Needed: one catch and finger grip for the clear breaker window on a display figure's chest. The window is hinged along its top edge.

Measured from the foot of the window's lower wall, y up the chest and z out of the cover's face:
- The wall is 242 mm long and 15 mm high and leans inward by 5°. The acrylic must not be drilled.
- The cover is 3 mm thick. Below the window it has a slot 17.2 mm wide, from y −2.9 to y −6.8.
- The window must snap shut with a push and come open with a pull of about 10 N, without a tool or a release button.
- Visitors and stand staff use it many times a day, with thick fingers.
- Indoors, at room temperature.

Snap and grip can be one piece if the material bends, so it is printed in PA12 and glued to the window's lower wall. A separate metal spring would need a fixing that the acrylic does not allow.

The grip is a 140 mm long ledge, 1.4 mm thick, that stands out to y −9. From it a springy arm, 16 mm wide and 1.4 mm thick, reaches through the slot. Its barb hooks 0.9 mm behind the slot's upper edge.

To pass, the arm bends by those 0.9 mm over a free length of 13.9 mm. The strain is 1.5 × 1.4 × 0.9 / 13.9² = 1%, which suits repeated use in this nylon. The slot leaves another 1.5 mm behind the bent arm.

The barb has a ramp each way: a shallow one of about 28° for closing and one of 45° for opening, so a plain pull frees it. The opening force is estimated at 9 N and needs a test.

CAD program (CadQuery, mm):

```python
"""Chest catch."""

from math import radians, tan
import cadquery as cq

wall = 3
window_draft = 5
catch_t, catch_w, catch_gap, catch_top, catch_barb = 1.4, 16, 1.6, 11.4, 0.9  # 5 N bend its arm aside, and 9 N pull it open
catch_bar = {"Box": 22, "Chest": 140}

kind = "Chest"

lean, arm = tan(radians(window_draft)), -catch_t - catch_gap
wall_at = lambda z, out=0.0: (z * lean - 0.05 - out, z)
under, crest = catch_top - catch_t, -wall - catch_barb

bar = [wall_at(1), wall_at(under), (wall_at(under)[0], catch_top), (-9, catch_top), (-9, under), wall_at(under, catch_t), wall_at(1, catch_t)]
barb = [(arm, -wall + 0.1), (arm + 0.1 + catch_barb, crest), (arm + 0.1 + catch_barb, crest - 0.4), (arm - 0.4, crest - 3)]

result = (
    cq.Workplane("YZ")
    .polyline(bar).close()
    .extrude(catch_bar[kind] / 2, both=True)
    .polyline([(arm, catch_top), *barb, (arm - catch_t, crest - 3), (arm - catch_t, catch_top)]).close()
    .extrude(catch_w / 2, both=True)
)
```
